The cage round a gimbal's camera is open at the top, and the camera sways on its single base screw. Please close the cage and steady the camera by its accessory shoe.

Two upright posts, 8 mm across with M3 threads in their ends, stand 87 mm either side of the cage's middle. At the same height, an adapter from the shoe offers an M3 thread and a flat 12 mm wide. It is normally 12 mm left of the middle, but the operator moves the camera 8 mm to either side to balance it. With the camera looking down, a hard landing puts about 31 N on the shoe, square to the row of posts. The piece comes off at each camera change. 1,000 a year.

Three threads at one height call for nothing more than a flat strip. I cut it by laser from 5 mm 5052-H32: 186 mm long, 12 wide, with round ends that leave no corners near hands and leads.

The load acts across the strip's width. With 31 N near the middle of a 174 mm span, it bends to about 11 MPa, so strength is no concern and the thickness keeps it stiff.

For balance there are three holes for the adapter, at 20, 12 and 4 mm left of the middle. Fixed holes return the camera to a known place, where a slot would let it creep. All five holes are drilled in a jig to 3.6 mm, a little wide for M3. The posts and the shoe never line up exactly, and the bar should not force them.

The model, in FreeCAD:

```python
"""Top bar."""

import FreeCAD as App
import Part
from FreeCAD import Vector

CLEAR = {2: 2.4, 2.2: 2.5, 2.5: 2.9, 3: 3.4, 4: 4.5}  # clearance holes
CAGE_X = 87
TOP_BAR = (186, 12, 5)
LENS_AXIS_X = -12
BALANCE_STEPS = (-8, 0, 8)


def stadium(length, width):
    r = width / 2
    x = length / 2 - r
    edges = [
        Part.LineSegment(Vector(-x, -r, 0), Vector(x, -r, 0)).toShape(),
        Part.Arc(Vector(x, -r, 0), Vector(x + r, 0, 0), Vector(x, r, 0)).toShape(),
        Part.LineSegment(Vector(x, r, 0), Vector(-x, r, 0)).toShape(),
        Part.Arc(Vector(-x, r, 0), Vector(-x - r, 0, 0), Vector(-x, -r, 0)).toShape(),
    ]
    return Part.Face(Part.Wire(edges))


TOP_BAR_HOLES = [-CAGE_X, *[LENS_AXIS_X + step for step in BALANCE_STEPS], CAGE_X]

length, width, t = TOP_BAR
bar = stadium(length, width).extrude(Vector(0, 0, t))
holes = [Part.makeCylinder((CLEAR[3] + 0.2) / 2, t + 2, Vector(x, 0, -1)) for x in TOP_BAR_HOLES]

result = bar.cut(holes)
Part.show(result)
```
